One conductor takes a motor phase from a transistor module to a cable terminal, past other live bars. 180 A, and 270 A for 60 s; 2,000 a year.

Datum: x from the module's output bolt, z up the drive, h forward from the module's terminal face.

- Start: M6 bolt at x 0, z 347, h 0.
- End: M10 bolt at x 86, z 130, and a 4.2 mm screw at z 154; rear face at h 42.
- A current sensor with a 26 × 6 mm window is slid on from the terminal end, to z 200.
- The way out of the module is a window in live plates, 42 wide, z 316 to 363. Elsewhere their face is at h 4.5.
- A positive strap lies at x 43, its screw heads, 10 mm across at z 263 and 280, up to h 16.
- Another bar runs along x 0 at h 42 to 46, over the whole height.
- The next phase rises from its module at x 72, z 326 to 330, and crosses x 86 at h 42 to 46, above z 265.
- The sensor stands on an earthed steel plate at h 20 to 22, which ends at z 230 in a lip up to h 31.
- Keep 5.5 mm between live parts.

The bar has to change lanes by 86 mm with live copper both below and above, so it travels at a middle height. It rises 21 mm inside the window, at z 328, and crosses sideways at z 304. There it clears the strap's screw heads by 5 mm in height, and by 8 mm in all, since they lie 6.5 mm further down. The bars above it are 17 mm away, and the next phase's rise is 9.5 mm further up the drive. Only at z 245, past the next phase, does it step up to h 42, and so passes 11 mm over the earthed lip.

The section is 25 × 4 mm copper: 2.7 A/mm² at 270 A, and it fits the sensor's window. Over about 365 mm of length it loses some 2 W at 180 A.

The sideways step is cut into the flat blank by laser. Four bends, all parallel, then make the two rises, so a plain press brake does it. The inside radius is 4 mm, equal to the thickness. Corners are rounded 3 mm, and the bar is tinned for its bolted joints.

CAD program (build123d, mm):

```python
"""Motor bar U. X is the brief's x, Y its z and Z its h."""

from build123d import *

def pair(half):
    return (-half, half)


def row(count, pitch, middle=0):
    return [middle + (k - (count - 1) / 2) * pitch for k in range(count)]


CLEAR = {2.2: 2.4, 2.5: 2.8, 2.9: 3.2, 3: 3.4, 4: 4.5, 4.2: 4.5, 5: 5.5, 6: 6.6, 8: 9, 10: 11}
WIDTH = 465
SINK_Z = 375
IGBT = (61.4, 106.4, 48, 93, 28)  # module 62: wide, long, between holes both ways, terminal pitch
POLE_PITCH, POLE_Z = 43, 130
POLE_X = dict(zip(("R", "S", "T", "N", "P1", "P", "U", "V", "W"), row(9, POLE_PITCH)))
MOTOR_X = [POLE_X[p] for p in "UVW"]
IGBT_X = row(3, 72, 72)
IGBT_AC_Z, _, IGBT_PLUS_Z = row(3, IGBT[4], SINK_Z)  # terminals 1, 2, 3: output, minus, plus
BAR_W, BAR_T, BAR_END, BAR_TOE, BAR_RISE = 25, 4, 12.5, 7.5, 42  # bar end 25: hole 11, 12.5 from the end
BAR_CORNER = 3
RISER_Z = 328
STRAP_RISER_Z = 245
CROSSING_Z, CROSSING_RISE = 304, BAR_RISE / 2  # the bar crosses above the positive strap and below the bar along x 0
POLE_SCREW_Y = 24


def pierce(plane, points, d):
    """In a part: holes through all that lies across the plane."""
    with BuildSketch(plane) as circles:
        with Locations(*points):
            Circle(d / 2)
    extrude(circles.sketch, amount=WIDTH, both=True, mode=Mode.SUBTRACT)


def across(along, start, end):
    """The plane of a section drawn along X or Y, from which it is extruded over start to end."""
    return Plane.XZ.offset(-end) if along == "X" else Plane.YZ.offset(start)


def borders(line, width):
    """The right and left edges of a band along a line of points."""
    points = [Vector(*p) for p in line]
    normals = [Vector(a.Y - b.Y, b.X - a.X).normalized() for a, b in zip(points, points[1:])]
    mitres = [normals[0], *((m + n) / (1 + m.dot(n)) for m, n in zip(normals, normals[1:])), normals[-1]]
    return [[p + m * half for p, m in zip(points, mitres)] for half in pair(width / 2)]


def bent(along, line, t, start, end):
    """In a part: sheet t thick along a middle line with square bends of inside radius t."""
    right, left = borders(line, t)
    plane = across(along, start, end)
    with BuildSketch(plane) as section:
        Polygon(*right, *left[::-1], align=None)
        for k in range(1, len(line) - 1):
            turns_left = (left[k] - left[k - 1]).cross(left[k + 1] - left[k]).Z > 0
            for corner, r in zip((left[k], right[k]), (t, 2 * t) if turns_left else (2 * t, t)):
                fillet(section.vertices().sort_by_distance(corner)[0], r)
    extrude(section.sketch, amount=end - start, dir=plane.z_dir)


def terminal_holes(x=0):
    """In a bar: the holes for its terminal's bolt and for the screw that holds it on the block."""
    pierce(Plane.XY, [(x, POLE_Z)], CLEAR[10])
    pierce(Plane.XY, [(x, POLE_Z + POLE_SCREW_Y)], CLEAR[4.2])


step, foot, head = MOTOR_X[0] - IGBT_X[0], IGBT_AC_Z + BAR_TOE, POLE_Z - BAR_END
low, middle, high = (rise + BAR_T / 2 for rise in (0, CROSSING_RISE, BAR_RISE))
right, left = borders([(0, foot), (0, CROSSING_Z), (step, CROSSING_Z), (step, head)], BAR_W)
with BuildPart() as bar:
    bent("Y", [(foot, low), (RISER_Z, low), (RISER_Z, middle), (STRAP_RISER_Z, middle), (STRAP_RISER_Z, high), (head, high)], BAR_T, -BAR_W / 2, step + BAR_W / 2)
    with BuildSketch() as outline:
        Polygon(*right, *left[::-1], align=None)
        fillet(outline.vertices(), BAR_CORNER)
    extrude(amount=BAR_RISE + BAR_T, mode=Mode.INTERSECT)
    pierce(Plane.XY, [(0, IGBT_AC_Z)], CLEAR[6])
    terminal_holes(step)

result = bar.part
```
